- Carries a band saw's upper wheel and slides up and down to tension the blade.
- Datum: the vertical tension rod's axis, with z = 0 at the spring's upper end; y points to the rear.
- Guides: two upright tubes with inner faces at x = ±32, and a back wall at y = 23.
- The spring pushes up at z = 0 with up to 1,764 N. Below it a nut block, 56 wide, travels down to z = -93.5 and must not turn.
- The wheel's fork, 43 wide, hangs on a 10 mm cross pin at y = 12, z = 138. Its eye reaches back to y = 22. The pin is 100 long, and its ends run in upright slots, 10.5 wide, in the guide tubes.
- An M8 tracking screw at x = 16, z = 25 pushes rearwards with about 1,000 N. Its thread is in a boss, 16 in diameter, that is welded to the bracket's back and runs in an 18 mm slot in the wall.
- Two 6 mm plates for the rod sit at z = 0 to 6 and 173 to 179.
- 1,500 a year.

The bracket has to guide, hold a pin and keep a block from turning. One U channel does this: 3 mm S235, laser-cut and folded twice, 63 mm wide outside. That leaves 0.5 mm to each guide tube, and its back runs 0.2 mm from the wall. The pin's ends, in the tubes' slots, keep it from tipping forward under the wheel's load.

The channel runs from z = -94 to 179. The skirt below the spring covers the nut block's whole travel. It is 57 mm wide inside, so the 56 mm block cannot turn. The top ends level with the upper rod plate.

The fork's eye reaches further back than the channel's inner face at 19.8 mm, so the back has a window of 43.6 x 40 mm.

The pin is loaded with 1,764 N downwards and about 1,000 N forwards, together 2,030 N. Each arm carries half: 1,015 / (10 x 3) = 34 MPa. The pin holes are finished at 9.97 mm after folding, for a press fit in line. A 9 mm hole passes the tracking screw.

The part in FreeCAD (millimetres):

```python
"""Slide bracket."""

import FreeCAD as App
import Part
from FreeCAD import Vector

PRESS = 0.03
CLEAR = {4: 4.5, 5: 5.5, 6: 6.6, 8: 9, 10: 11, 12: 13}  # clearance holes
BACK_IN = -17
WHEEL_X = 25
ROD_Y = -40
SLIDE_Z = 1560
SLIDE_H = 179
SLIDE_SKIRT = 94
SLIDE_HALF = 31.5
SLIDE_T = 3
PIVOT_Y = -28
PIVOT_Z = 1698
FORK_W = 43
TRACK_X = WHEEL_X + 16
TRACK_Z = 1585

SLIDE_BACK = BACK_IN - 0.2 - ROD_Y


def rounded_block(half, front, back, z0, z1, r):
    """A block with its two upright edges at the back rounded."""
    block = Part.makeBox(2 * half, back - front, z1 - z0, Vector(-half, front, z0))
    edges = [e for e in block.Edges
             if abs(e.CenterOfMass.y - back) < 1e-6 and abs(abs(e.CenterOfMass.x) - half) < 1e-6]
    return block.makeFillet(r, edges)


def slide_channel():
    # bent with inside radius SLIDE_T
    outer = rounded_block(SLIDE_HALF, -14, SLIDE_BACK, -SLIDE_SKIRT, SLIDE_H, 2 * SLIDE_T)
    inner = rounded_block(SLIDE_HALF - SLIDE_T, -15, SLIDE_BACK - SLIDE_T, -SLIDE_SKIRT - 1, SLIDE_H + 1, SLIDE_T)

    # fork window with rounded corners
    w, h = FORK_W + 0.6, 40
    window = Part.makeBox(w, SLIDE_BACK, h, Vector(-w / 2, 0, PIVOT_Z - SLIDE_Z - 3 - h / 2))
    corners = [e for e in window.Edges if abs(e.CenterOfMass.y - SLIDE_BACK / 2) < 1e-6]
    window = window.makeFillet(1, corners)

    track_hole = Part.makeCylinder(CLEAR[8] / 2, SLIDE_BACK,
                                   Vector(TRACK_X - WHEEL_X, 0, TRACK_Z - SLIDE_Z), Vector(0, 1, 0))
    return outer.cut(inner).cut(window).cut(track_hole)


pivot_hole = Part.makeCylinder((10 - PRESS) / 2, 2 * SLIDE_HALF,
                               Vector(-SLIDE_HALF, PIVOT_Y - ROD_Y, PIVOT_Z - SLIDE_Z), Vector(1, 0, 0))

result = slide_channel().cut(pivot_hole).removeSplitter()
Part.show(result)
```
